On a greased Tr12x3 screw, this nut pushes and pulls an actuator's rod with 150 N, 450 N and 0.51 N m in a jam, at up to 45 mm/s; 20,000 a year. From the rod's end face, z forward, the rod offers a 17.25 mm pilot bore to z=6.5 and M17x1 to z=21, timed to its holes for 2 mm lock pins at z=3.5, above and below. The tube is 23.2 mm round, with a chamber toward +x between walls at y=±10, which start at x=8.4 beyond the slits of two screw ports; it is free to x=16.2 above y=6, to x=12.6 below y=-6 and to x=10.6 between. There the nut must be kept from turning and must press two upright plungers at x=14.35, which stand up to y=8.2, switch at y=7.2 ±0.3 and bottom at y=5.0: one at z=-10.75 with the rod in, one at z=-4.25 with it out. Hard stops stand at z=-19.5 (rod in) and z=22.5 (rod out), 4.5 mm overrun included. With the rod in, the screw's full thread starts at z=-15.5, and runs out behind that.

Acetal runs well on a steel screw. With about 27 mm of full thread the flanks offer 450 mm², so 150 N is 0.33 MPa.

The block is 15 mm long and the spigot 18 mm, which leaves 4.5 mm to either hard stop. A 17.2 mm pilot takes the rod's bending before it reaches the M17x1 thread, and blind holes receive the lock pins. The nut's M17x1 is cut in time with these holes, so that they meet the rod's when its end face is tight on the block.

An arm above and a lug below slide on the chamber's walls with 0.15 mm of play. A jam presses with 0.51 / 0.016 = 32 N at the arm's end or, the other way round, with 0.51 / 0.012 = 43 N at the lug's. The arm's underside is the cam: a flat at y=6.1, between switch point and stop, with a ramp at each end. The flat is 6 mm long and so outlasts the overrun.

The block is moulded with pockets to even out its walls. Pilot and both threads are turned in one chucking, so that rod and screw run true.

CAD program (CadQuery, mm):

```python
"""Drive nut. z = 0 is the block's rear face, 15 behind the rod's end face; y is up."""

import cadquery as cq

DRAFT = 1
PLASTIC_DRAFT = 0.6
TUBE_R = 13
TUBE_FLAT = 11.4
TUBE_WALL = 1.4
CHAMBER_Y = TUBE_FLAT - TUBE_WALL
TUBE_BORE_R = TUBE_R - TUBE_WALL
ROD_D = 20
ROD_THREAD_D = 17
ROD_SEAT_D = 17.25
LOCK_PIN_D = 2
LOCK_PIN_Z, LOCK_HOLE_R = 3.5, 6.8  # from the rod's end, and the floor of the nut's holes
SCREW_D = 12
NUT_ROOT_D = 12.5
NUT_BLOCK_L, NUT_SPIGOT_L, NUT_RELIEF_D, NUT_RELIEF_L, THREAD_CHAMFER = 15, 18, 15.6, 2, 0.7
NUT_L = NUT_BLOCK_L + NUT_SPIGOT_L
NUT_PILOT_D, NUT_PILOT_L = ROD_SEAT_D - 0.05, 6
NUT_MOUTH_D, NUT_MOUTH_L = 12.8, 5  # clears the run-out of the screw's thread
NUT_R, NUT_SIDE, NUT_KEY_X, NUT_KEY_Y, NUT_ARM_X = TUBE_BORE_R - 0.2, 10, 9.4, CHAMBER_Y - 0.15, 16
NUT_LUG_X, NUT_LUG_Y = 12, -6.6  # bridges the screw port's slit and bears on 3 x 6 of the chamber's floor
NUT_SKIRT, NUT_HUB_R, NUT_POCKET_DEPTH = 1.2, 7.6, 12
CAM_FROM, CAM_TO, CAM_RISE = 4.5, 10.5, 3  # the flat between the ramps outlasts the overtravel
CAM_HEIGHT = 8.9  # with 0.6 of play and tolerance either way, the flat stays 0.2 past the lowest switch point and 0.5 off the stop, and the ramp's mouth 0.3 over the plunger
SWITCH_Y = -2.8
CAM_Y = SWITCH_Y + CAM_HEIGHT


def drafted(sketch, start, end, angle=DRAFT):
    """The sketch, drawn from z = start to z = end and narrowing by its draft."""
    return cq.Workplane("XY", origin=(0, 0, start)).placeSketch(sketch).extrude(end - start, taper=angle)


def rounded(sketch, inside=0, outside=0):
    """The sketch with a radius in its inside corners and another on its outside ones."""
    result = cq.Sketch()
    for face in sketch:
        outline = face.outerWire()
        for amount in (inside, -inside - outside, outside):
            outline = outline.offset2D(amount)[0] if amount else outline
        result = result.face(outline)
    return result


def turned(*profile):
    """A solid of revolution about z through the points (radius, z)."""
    return cq.Workplane("XZ").polyline(profile).close().revolve(360, (0, 0, 0), (0, 1, 0))


def nut_outline(inset=0, arm=True):
    outline = (
        cq.Sketch()
        .circle(NUT_R - inset)
        .push([(NUT_SIDE - inset + NUT_R / 2, 0)])
        .rect(NUT_R, 2 * NUT_R, mode="s")
        .reset()
        .push([((NUT_KEY_X - inset) / 2, 0)])
        .rect(NUT_KEY_X - inset, 2 * (NUT_KEY_Y - inset))
        .reset()
    )
    if arm:
        outline = (
            outline.push([(NUT_ARM_X / 2, (CAM_Y + NUT_KEY_Y) / 2)])
            .rect(NUT_ARM_X, NUT_KEY_Y - CAM_Y)
            .reset()
            .push([(NUT_LUG_X / 2, (NUT_LUG_Y - NUT_KEY_Y) / 2)])
            .rect(NUT_LUG_X, NUT_KEY_Y + NUT_LUG_Y)
            .reset()
        )
    return rounded(outline.clean(), 0.5, 0.5)


def nut_block():
    """The moulded block: arm and lug key it in the tube along an undrafted band, and the ramps under the arm work the switches."""
    pockets = (
        nut_outline(NUT_SKIRT, arm=False)
        .circle(NUT_HUB_R, mode="s")
        .rect(3 * NUT_R, NUT_SKIRT, mode="s")
        .rect(NUT_SKIRT, 3 * NUT_R, mode="s")
    )
    outline = nut_outline()
    block = (
        cq.Workplane("XY", origin=(0, 0, CAM_FROM))
        .placeSketch(outline)
        .extrude(CAM_TO - CAM_FROM)
        .union(drafted(outline, CAM_FROM, 0, PLASTIC_DRAFT))
        .union(drafted(outline, CAM_TO, NUT_BLOCK_L, PLASTIC_DRAFT))
    )
    for end, flat in ((0, CAM_FROM), (NUT_BLOCK_L, CAM_TO)):
        ramp = (
            cq.Workplane("YZ", origin=(NUT_SIDE + 0.5, 0, 0))
            .polyline([(CAM_Y, flat), (CAM_Y + CAM_RISE, end), (CAM_Y - 1, end), (CAM_Y - 1, flat)])
            .close()
            .extrude(NUT_ARM_X)
        )
        block = block.cut(ramp)
    return block.cut(drafted(rounded(pockets, outside=0.4), 0, NUT_POCKET_DEPTH))


def nut_bore(outer_d):
    """The bore: a wide mouth behind, and a countersink past the thread's root at both ends."""
    end, mouth = NUT_L, NUT_ROOT_D / 2 + 0.1
    sink = mouth - outer_d / 2
    return turned((0, 0), (NUT_MOUTH_D / 2, 0), (mouth, NUT_MOUTH_L), (outer_d / 2, NUT_MOUTH_L + sink), (outer_d / 2, end - sink), (mouth, end), (0, end))


def lock_hole(side, reach=ROD_D / 2):
    """The blind hole for a lock pin, in the top (1) or the bottom (-1) of the nut's pilot."""
    return (
        cq.Workplane("XZ", origin=(0, side * LOCK_HOLE_R, NUT_BLOCK_L + LOCK_PIN_Z))
        .circle(LOCK_PIN_D / 2)
        .extrude(-side * (reach - LOCK_HOLE_R))
    )


end, thread, pilot_end = NUT_L, ROD_THREAD_D / 2, NUT_BLOCK_L + NUT_PILOT_L
pilot = [(NUT_PILOT_D / 2, NUT_BLOCK_L), (NUT_PILOT_D / 2, pilot_end)]
neck = [(NUT_RELIEF_D / 2, pilot_end), (NUT_RELIEF_D / 2, pilot_end + NUT_RELIEF_L), (thread, pilot_end + NUT_RELIEF_L)]
nut = (
    nut_block()
    .union(turned((0, NUT_BLOCK_L), *pilot, *neck, (thread, end - THREAD_CHAMFER), (thread - THREAD_CHAMFER, end), (0, end)))
    .cut(nut_bore(SCREW_D))
    .cut(lock_hole(1))
    .cut(lock_hole(-1))
)

result = nut
```
